- Joins a lamp's tubular arm to the swivel that carries its head.
- The tube is 12.7 mm outside. Its end is bored 9.6 mm wide and 11 mm deep.
- The swivel has a flat-ended shank, 12.7 mm across, with an M10 × 1 female thread 16 mm deep. The swivel's face stands 3 mm off the tube's end. Its hinge must lie parallel to the pivot at the arm's other end, and high-strength thread lock holds it so.
- A 4.3 mm lead runs through. A push-in bush made for a 7 mm hole guards it at the swivel's side.
- Bending at the swivel's face: 0.7 N m from the head's weight, and up to 5 N m when someone leans on the shade.
- 2,000 a year. The joint is in view.

The part is a hollow threaded adapter, turned from S235 bar in two settings.

A 9.5 mm spigot, 10 mm long, is brazed into the tube. The 3 mm collar between tube and swivel has their diameter, 12.7 mm, so the three read as one line if the swivel seats.

The M10 × 1 end is 8 mm long, 6.4 mm of it threaded, well within the swivel's 16 mm. At its root a relief, 8.8 mm across and 1.6 mm wide, lets the thread run out, so the swivel's face can seat on the collar. It seldom seats with its hinge parallel to the arm's pivot, and is then turned back by up to half a turn. That opens a gap of up to 0.5 mm at the collar, and only the thread lock keeps the swivel from turning. The swivel's face then stands up to 3.5 mm off the tube instead of 3 mm, and the gap is in view. The part can stay as drawn, but the way it is brazed in must change. Each end is first screwed tight into its own swivel and marked in line with the hinge, then brazed into the tube with the mark parallel to the arm's pivot. The two stay a pair, and the swivel seats where its hinge is parallel. The thread and the collar's face toward the swivel are kept free of paint.

The 7 mm bore for the bush makes the relief the weakest place, with a 0.9 mm wall. At 5 N m it sees 5,000 / 40 mm³ = 125 MPa, about half of what S235 yields at. The bore's edge in the tube is chamfered for the lead.

The model, in OpenSCAD:

```openscad
// Arm end. The thread for the swivel; its shoulder lies on z = 0.

$fn = 96;

TUBE_D = 12.7;
TUBE_SEAT = 9.6;
LAMP_THREAD = 10;
WIREWAY = 7;
EDGE = 0.3;
SEAT_PLAY = 0.1;

// the arm's threaded end
END_SPIGOT = 10;
END_COLLAR = 3;
END_THREAD_L = 8;
RELIEF_D = 8.8;
RELIEF_W = 1.6;

module end() {
    bore_r = WIREWAY / 2;
    relief_r = RELIEF_D / 2;
    thread_r = LAMP_THREAD / 2;
    collar_r = TUBE_D / 2;
    spigot_r = (TUBE_SEAT - SEAT_PLAY) / 2;
    bottom = -END_COLLAR - END_SPIGOT;

    rotate_extrude()
        polygon([
            // spigot
            [bore_r + EDGE, bottom],
            [spigot_r - EDGE, bottom],
            [spigot_r, bottom + EDGE],
            [spigot_r, -END_COLLAR],
            // collar
            [collar_r, -END_COLLAR],
            [collar_r, 0],
            // relief
            [relief_r, 0],
            [relief_r, RELIEF_W],
            // thread
            [thread_r, RELIEF_W],
            [thread_r, END_THREAD_L - 2 * EDGE],
            [thread_r - 2 * EDGE, END_THREAD_L],
            // wireway
            [bore_r, END_THREAD_L],
            [bore_r, bottom + EDGE]
        ]);
}

end();
```
